- Lower half of a table unit for an air-powered glove; carries all that is inside but the board for keys and display, which hangs in the upper half.
- Datum: middle of the underside, z up, mm.
- Upper half: 135 × 115, corners 28, meets at z 27; screws (±43, −45), (±52, 39.5), with stick-on feet below.
- Pump: axis x 40, z 18, body from y −38 to 18; foam sleeves seat at radius 14 (y −24) and 15 (y 6); clamp screws (20.5, −24), (59.5, −24), z 18.
- Valves: three, 15 × 28, at x −19.5, −3.5, 12.5, y −2; bar screws (−31, −9.5), (23.4, −9.5), z 17.
- Battery 19 × 68 at (−52, −3); air block 46 × 8 at (−3.5, −41.5).
- Board: z 22.7; screws (−35, 49), (−35, 7), (16, 30).
- Front wall, x 0, z 27: hose plug, 7.2 nose, lugs 13 × 3, quarter turn, one pip at x −17 or 17.
- Rear wall: USB-C x −23, switch −7, jack 8.
- 1 m parcel drop, 425 g. 20,000 a year.

So many seats in one part, at this number, point to injection moulding, and ABS is tough and holds its size. Everything is laid out to be dropped in from above and drawn from the mould the same way: floor 2 mm, sides 2.2 mm with 2° of draft, ribs 1.5 mm.

The pump lies on pairs of ribs cut to its sleeves. Low ribs fence in battery, valves and air block, so they can't slide far in a fall. Screw bosses are 5.8 mm across with 2.3 mm pilots 8.8 mm deep. They are cored from below to within 2 mm of those holes, which keeps the mould's pins short.

The case screws come from below through 9 mm posts with 6 mm wells, which the feet hide. A lip 1.5 mm high locates the upper half with 0.2 mm of play.

Plug, switch and sockets sit at the joint, so their openings are notches in the rim and need no slides. A rib behind the front wall stops the plug's lug after its quarter turn. Seven slots in the floor let air in and out.

CAD program (FreeCAD, mm):

```python
"""Lower shell."""

import math

import FreeCAD as App
import Part
from FreeCAD import Vector

LEAD_IN = 0.3
UNIT_L, UNIT_W, UNIT_H, UNIT_R, UNIT_EDGE, UNIT_DRAFT = 135, 115, 54, 28, 5, 2
WALL = 2
SIDE_T = 2.2
RIB = 1.5
SPLIT_Z = 27
LIP_H = 1.5
LIP_PLAY = 0.2
RIM_T = 1.05
BOSS_D, PILOT_D, PILOT_L, CLEAR_D, POST_D, WELL_D = 5.8, 2.3, 8.8, 3.2, 9, 6
CASE_SCREWS = [(-43, -45), (43, -45), (-52, 39.5), (52, 39.5)]
PUMP_X = 40
PUMP_Z = 18
MOTOR_Y = -38
NOZZLE_Y = 18
SADDLE_Y = -24
SADDLE_R = 14
SLEEVE_L = 18
HEAD_SEAT_Y = 6
HEAD_SEAT_R = 15
SADDLE_SCREWS = [(PUMP_X + s * 19.5, SADDLE_Y) for s in (-1, 1)]
SOLENOID_H = 13
SOLENOID_L = 28
SOLENOID_Y = -2
SOLENOID_X = [-19.5 + 16 * k for k in range(3)]  # suction, pressure, vent
BRACKET_SCREWS = [(-31, -9.5), (23.4, -9.5)]
BATTERY_X = -52
BATTERY_Y = -3
BATTERY_W = 19
BATTERY_L = 68
PAD_SQUEEZED = 2
BRACKET_Z = WALL + SOLENOID_H + PAD_SQUEEZED
BLOCK_X = -3.5
BLOCK_W = 46
BLOCK_Y = -39.5
BLOCK_D = 6
SOCKET_D = 7.5
SOCKET_Y = -53.2
BAYONET_W = 3
BAYONET_R = 6.5
DETENT_R = 17
DETENT_D = 2.6
BOARD_T = 1.6
MAIN_Z = 22.7
MAIN_BOARD = (-39, 2, 25, 54.7)
MAIN_SCREWS = [(-35, 49), (-35, 7), (16, 30)]
USB_X = -23
SWITCH_X = -7
JACK_X = 8


def slope(length, angle):
    return length * math.tan(math.radians(angle))


def rounded_rectangle(length, width, radius, z=0):
    """A wire parallel to XY, centred on the Z axis."""
    x, y = length / 2, width / 2
    cx, cy = x - radius, y - radius
    up = Vector(0, 0, 1)
    return Part.Wire([
        Part.makeLine(Vector(-cx, -y, z), Vector(cx, -y, z)),
        Part.makeCircle(radius, Vector(cx, -cy, z), up, 270, 360),
        Part.makeLine(Vector(x, -cy, z), Vector(x, cy, z)),
        Part.makeCircle(radius, Vector(cx, cy, z), up, 0, 90),
        Part.makeLine(Vector(cx, y, z), Vector(-cx, y, z)),
        Part.makeCircle(radius, Vector(-cx, cy, z), up, 90, 180),
        Part.makeLine(Vector(-x, cy, z), Vector(-x, -cy, z)),
        Part.makeCircle(radius, Vector(-cx, -cy, z), up, 180, 270),
    ])


def unit_plan(inset, z):
    return rounded_rectangle(UNIT_L - 2 * inset, UNIT_W - 2 * inset, UNIT_R - inset, z)


def tub(inset, z, edge=0):
    """The unit's outline from the split to z."""
    end_inset = inset + slope(abs(z - SPLIT_Z), UNIT_DRAFT)
    solid = Part.makeLoft([unit_plan(inset, SPLIT_Z), unit_plan(end_inset, z)], True, True)
    if edge:
        solid = solid.makeFillet(edge, [e for e in solid.Edges if abs(e.CenterOfMass.z - z) < 0.001])
    return solid


def pillar(x, y, d, root, end):
    """A round with draft, d across at its free end."""
    length = abs(end - root)
    return Part.makeCone(d / 2 + slope(length, 0.6), d / 2, length, Vector(x, y, root), Vector(0, 0, end - root))


def pilot(x, y, mouth, floor):
    """The cored hole of a 2.9 thread-forming screw."""
    lead = mouth + math.copysign(0.4, floor - mouth)
    length = abs(floor - lead)
    direction = Vector(0, 0, floor - mouth)
    funnel = Part.makeCone(PILOT_D / 2 + 0.4, PILOT_D / 2, 0.4, Vector(x, y, mouth), direction)
    hole = Part.makeCone(PILOT_D / 2, PILOT_D / 2 - slope(length, 0.55), length, Vector(x, y, lead), direction)
    return funnel.fuse(hole)


def rib(x, y, along_x, along_y, root, end):
    grow = slope(abs(end - root), 0.6)
    sections = []
    for z, g in ((root, grow), (end, 0)):
        dx, dy = along_x / 2 + g, along_y / 2 + g
        sections.append(Part.makePolygon([
            Vector(x - dx, y - dy, z),
            Vector(x + dx, y - dy, z),
            Vector(x + dx, y + dy, z),
            Vector(x - dx, y + dy, z),
            Vector(x - dx, y - dy, z),
        ]))
    return Part.makeLoft(sections, True, True)


def wall_openings(side):
    """The notches in the rim of the upper (1) or lower (-1) shell: bayonet and detents of the hose plug, USB-C, switch and jack."""
    depth = 2 * WALL
    front = WALL / 2 - UNIT_W / 2 - WALL
    back = UNIT_W / 2 - WALL / 2 - WALL
    along_y = Vector(0, 1, 0)
    width, height = BAYONET_W + 0.4, 2 * BAYONET_R + 0.4
    openings = [
        Part.makeCylinder(SOCKET_D / 2 + 0.15, depth, Vector(0, front, SPLIT_Z), along_y),
        Part.makeBox(width, depth, height, Vector(-width / 2, front, SPLIT_Z - height / 2)),
    ]
    for s in (-1, 1):
        openings.append(Part.makeCylinder(DETENT_D / 2, depth, Vector(s * DETENT_R, front, SPLIT_Z), along_y))
    for x, z, length, height, radius in (
        (USB_X, MAIN_Z + BOARD_T + 1.6, 13, 7, 2.3),  # overmould of a USB Type-C plug
        (SWITCH_X, SPLIT_Z - 0.5, 9.5, 6, 1),
        (JACK_X, SPLIT_Z, 7, 7, 1.5),
    ):
        outline = rounded_rectangle(length, height, radius)
        outline.rotate(Vector(0, 0, 0), Vector(1, 0, 0), 90)
        outline.translate(Vector(x, back, z))
        openings.append(Part.Face(outline).extrude(Vector(0, depth, 0)))
    half_z = SPLIT_Z if side > 0 else SPLIT_Z - UNIT_H
    half = Part.makeBox(UNIT_L, 2 * UNIT_W, UNIT_H, Vector(-UNIT_L / 2, -UNIT_W, half_z))
    notches = openings[0].multiFuse(openings[1:]).common(half)
    through_lip = [
        f.extrude(Vector(0, 0, -side * (LIP_H + 1)))
        for f in notches.Faces
        if abs(f.CenterOfMass.z - SPLIT_Z) < 0.001
    ]
    return notches.multiFuse(through_lip).removeSplitter()


def bayonet_stop(side):
    """A rib inside the wall of the upper (1) or lower (-1) shell, on which a lug of the hose plug ends its quarter turn."""
    root = UNIT_H - WALL if side > 0 else WALL - 0.5
    stop = rib(side * (RIB / 2 + 0.2 - BAYONET_R), SOCKET_Y - 1.9, RIB, 3, root, SPLIT_Z + side * (BAYONET_W / 2 + 0.05))
    return stop.common(tub(WALL / 2, root, UNIT_EDGE - WALL))


def screw_wells():
    return [pillar(x, y, WELL_D, -1, SPLIT_Z - WALL) for x, y in CASE_SCREWS]


def boss_cores(places, outside, mouth):
    """Tall bosses are cored from outside up to their screw holes, which keeps the pins short."""
    return [pillar(x, y, CLEAR_D, outside, mouth + math.copysign(PILOT_L + WALL, outside - mouth)) for x, y in places]


LOWER_BOSSES = ((SADDLE_SCREWS, PUMP_Z), (BRACKET_SCREWS, BRACKET_Z), (MAIN_SCREWS, MAIN_Z))


def lower_cores():
    return [core for places, z in LOWER_BOSSES for core in boss_cores(places, -1, z)]


def cradle(y, radius):
    """Two ribs under a foam sleeve of the pump."""
    sleeve = Part.makeCylinder(radius, SLEEVE_L, Vector(PUMP_X, y - SLEEVE_L / 2, PUMP_Z), Vector(0, 1, 0))
    return [rib(PUMP_X, y + s * 5, 2 * radius + 3, RIB, WALL, PUMP_Z - 2).cut(sleeve) for s in (-1, 1)]


def slot(x, y, length, width, height):
    """A slot along Y, standing on XY."""
    r = width / 2
    c = length / 2 - r
    a, b = Vector(x - r, y - c, 0), Vector(x + r, y - c, 0)
    d, e = Vector(x + r, y + c, 0), Vector(x - r, y + c, 0)
    outline = Part.Wire([
        Part.Arc(a, Vector(x, y - length / 2, 0), b).toShape(),
        Part.LineSegment(b, d).toShape(),
        Part.Arc(d, Vector(x, y + length / 2, 0), e).toShape(),
        Part.LineSegment(e, a).toShape(),
    ])
    return Part.Face(outline).extrude(Vector(0, 0, height))


bosses = [(*p, z) for places, z in LOWER_BOSSES for p in places]

part = tub(0, 0, UNIT_EDGE).fuse(tub(RIM_T + LIP_PLAY, SPLIT_Z + LIP_H, LEAD_IN)).removeSplitter()
part = part.cut(tub(SIDE_T, WALL, UNIT_EDGE - WALL))
part = part.cut(Part.Face(unit_plan(SIDE_T, SPLIT_Z)).extrude(Vector(0, 0, LIP_H)))
part = part.cut(wall_openings(-1))

inside = [*cradle(SADDLE_Y, SADDLE_R), *cradle(HEAD_SEAT_Y, HEAD_SEAT_R), bayonet_stop(-1)]
inside += [pillar(x, y, POST_D, WALL, SPLIT_Z) for x, y in CASE_SCREWS]
inside += [pillar(x, y, BOSS_D, 1.5, z) for x, y, z in bosses]
for s in (-1, 1):
    inside.append(rib(BATTERY_X + s * (BATTERY_W + RIB + 0.5) / 2, BATTERY_Y, RIB, 40, 1.5, 13))
    inside.append(rib(BATTERY_X - 0.5, BATTERY_Y + s * (BATTERY_L + RIB + 0.4) / 2, 7, RIB, WALL, 12))
    for y in (BLOCK_Y - BLOCK_D - RIB / 2 - 0.2, BLOCK_Y + WALL + RIB / 2 + 0.2):
        inside.append(rib(BLOCK_X + s * (BLOCK_W / 2 - 0.6), y, 4, RIB, WALL, 14))
    inside.append(rib(BLOCK_X + s * (BLOCK_W + RIB + 0.4) / 2, BLOCK_Y + (WALL - BLOCK_D) / 2, RIB, BLOCK_D + WALL + 1, WALL, 14))
    for x in SOLENOID_X:
        inside.append(rib(x, SOLENOID_Y + s * (SOLENOID_L + RIB + 0.3) / 2, 10, RIB, WALL, WALL + 2))
for y in (MOTOR_Y - RIB / 2 - 0.25, NOZZLE_Y + RIB / 2 + 0.25):
    inside.append(rib(PUMP_X - 6, y, 7, RIB, WALL, PUMP_Z - 6))
inside.append(rib(SWITCH_X - 7.5, MAIN_BOARD[3] - 0.9, RIB, 3, 2.2, MAIN_Z))
part = part.multiFuse(inside).removeSplitter()

holes = [*screw_wells(), *lower_cores(), *[pilot(x, y, z, z - PILOT_L) for x, y, z in bosses]]
part = part.cut(holes)
part = part.cut([Part.makeCylinder(CLEAR_D / 2, WALL, Vector(x, y, SPLIT_Z - WALL)) for x, y in CASE_SCREWS])
part = part.cut([slot(-10 + 5 * k, 34, 20, 2, WALL) for k in range(-3, 4)])

result = part.removeSplitter()
Part.show(result)
```
